- Function: a cross pin through a 70 mm wide hollow upright, on which a sliding block of a foot-clamp linkage is guided.
- All distances are from the upright's middle. The outer bush has a 30 mm bore and the inner bush a 25 mm bore. Each runs from 23 to 35 mm, flush with its wall, and both are lined and run dry.
- The block between them is 40 mm thick. Its slot, 30.4 mm wide, slides 48 mm up and down on the pin and presses sideways with up to 3.6 kN.
- The slot needs oil from time to time. The upright is closed at this height, and the oiler belongs on the inner side, as on the machine's other pins: a drive-in type, 6 mm across.
- The pin goes in from the outer side and must come out again for service.
- 500 needed a year.

The two bores already suggest a stepped pin, and the step can locate it. I turn it from C45, 80 mm long: a 29.95 mm shank through the outer bush and block, then a 24.95 mm neck through the inner bush.

The step lies 22.5 mm from the middle, 0.5 mm short of the inner bush. One circlip on the neck, 0.5 mm outside the wall, holds the pin from the other side. It can still turn, which spreads the wear from the slot. Taking off that one clip frees it outward.

Bending is slight: 3.6 kN over the block's 40 mm, between bushes centred 58 mm apart, gives 34 N m. Even through the oil hole that is about 17 N/mm².

For oil, a 4 mm hole runs from the inner end to a cross hole in the middle, right in the slot. Its mouth is opened to 6 mm for the oiler.

The part in CadQuery (millimetres):

```python
"""Guide pin. The right upright's upper leg pin."""

import cadquery as cq

RUN = 0.05  # play of a running fit, off the shaft
END_PLAY = 0.5
EDGE = 1
CIRCLIP = {10: (1, 9.6, 1.1, 3.3, 1.8, 1.5, 3, 2.4), 20: (1.2, 19, 1.3, 4, 2.6, 2, 4, 3.6), 25: (1.2, 23.9, 1.3, 4.4, 3, 2, 4, 4.2),
           30: (1.5, 28.6, 1.6, 5, 3.5, 2, 4, 4.2)}
UPRIGHT_W = 70
PIN_D = 25
PIN_END = 4.5
LEG_PIN_GRIP = UPRIGHT_W + 1
LEG_PIN_HALF = LEG_PIN_GRIP / 2 + PIN_END
GUIDE_D = 30
LEG_BOSS_L = 12
GUIDE_NECK = LEG_PIN_HALF - UPRIGHT_W / 2 + LEG_BOSS_L + END_PLAY
PIN_OIL_HOLE = 4  # from the oiler in the pin's inner end to the block's slot
OILER_D = 6
OILER_L = 6


def turned(*points):
    """Revolves the half section (radius, z) about z."""
    return cq.Workplane("XZ").polyline(points).close().revolve(360, (0, 0, 0), (0, 1, 0))


def circlip_groove(d, z):
    """DIN 471 groove in a shaft along z, from its lower face at z; the upper face bears the load."""
    return cq.Workplane("XY", origin=(0, 0, z)).circle((d + 1) / 2).circle(CIRCLIP[d][1] / 2).extrude(CIRCLIP[d][2])


def pin_oil_way(pin, z):
    """From an oiler's seat in a leg pin's top end, at z, to a cross hole in the middle of the upright."""
    cross_hole = cq.Workplane("YZ", origin=(0, 0, z - LEG_PIN_HALF)).circle(PIN_OIL_HOLE / 2).extrude(GUIDE_D, both=True)
    return (
        pin.faces(">Z").workplane()
        .cboreHole(PIN_OIL_HOLE, OILER_D, OILER_L + EDGE, LEG_PIN_HALF)
        .cut(cross_hole)
    )


def upper_pin(tip, *foot):
    """An upper leg pin with its neck's end at z = tip; foot is the half section of its outer end."""
    shank, neck, step = (GUIDE_D - RUN) / 2, (PIN_D - RUN) / 2, tip - GUIDE_NECK
    pin = turned(*foot, (shank, step - EDGE / 2), (shank - EDGE / 2, step), (neck, step), (neck, tip - EDGE), (neck - EDGE, tip), (0, tip))
    pin = pin.cut(circlip_groove(PIN_D, tip - PIN_END))
    return pin_oil_way(pin, tip)


shank = (GUIDE_D - RUN) / 2

result = upper_pin(LEG_PIN_HALF, (0, -LEG_PIN_HALF), (shank - EDGE, -LEG_PIN_HALF), (shank, EDGE - LEG_PIN_HALF))
```
